Where a 25 mm shaft passes up through a 28 mm hole in the steel deck of a washed-down crawler, one piece must carry the shaft's lip seal (25 × 32 × 5) and seal against the deck's underside, so that degreaser never reaches the aluminium bearing housing below. Downward from that underside, the housing has a recess 46 mm across and 6.9 mm deep, and the top of a bearing 32 mm outside lies at 7.0 mm; the bearing must not rise by more than 0.15 mm, though the jets lift it with only about 6 N. The housing is bolted up to the deck, and 200 are made a year.

The deck and the recess clamp the piece, so it needs no screws. It is a ring 45.96 mm across, which slips into the recess by hand, and 6.9 mm high. That leaves the bearing 0.1 mm of play and never squeezes it.

The lip seal presses into a 32 mm seat, 5 mm deep, from the top. The deck's smaller hole then keeps it from coming out. Below it remains a floor of 1.9 mm with a 27 mm bore, 1 mm clear of the shaft all round; this floor holds the bearing down.

A groove in the top face, 35 to 43 mm across and 2.25 mm deep, takes an O-ring of 3 mm cord and squeezes it by a quarter against the deck. Walls of about 1.5 mm stand on both sides of it.

The wash meets this piece, so it is 303 stainless. Every surface is round, so it is turned.

The model, in FreeCAD:

```python
"""Seal holder."""

import FreeCAD as App
import Part
from FreeCAD import Vector

LEAD_IN = 0.5
PAN_SEAL = (25, 32, 5)
HOLDER_D = 46
HOLDER_T = 6.9
HOLDER_BORE = 27
HOLDER_PLAY = 0.04
PAN_GROOVE = (35, 43, 2.25)
C = LEAD_IN
HOLDER_SKIN = [(HOLDER_D - 2 * C, -HOLDER_T), (HOLDER_D - HOLDER_PLAY, C - HOLDER_T), (HOLDER_D - HOLDER_PLAY, 0)]
HOLDER_SEAT = [(HOLDER_BORE, -HOLDER_T), (HOLDER_BORE, -PAN_SEAL[2]), (PAN_SEAL[1], -PAN_SEAL[2]), (PAN_SEAL[1], -C), (PAN_SEAL[1] + 2 * C, 0)]


def half_section(skin, bore):
    """The section of a turned piece, ready to be revolved about z."""
    points = [Vector(d / 2, 0, z) for d, z in skin + bore[::-1]]
    return Part.Face(Part.makePolygon(points + points[:1]))


def groove(inner, outer, depth):
    """The room of a ring groove, from z = 0 down."""
    base = Vector(0, 0, -depth)
    room = Part.makeCylinder(outer / 2, depth, base)
    return room.cut(Part.makeCylinder(inner / 2, depth, base))


holder = half_section(HOLDER_SKIN, HOLDER_SEAT).revolve(Vector(0, 0, 0), Vector(0, 0, 1), 360)
holder = holder.cut(groove(*PAN_GROOVE))

result = holder
Part.show(result)
```
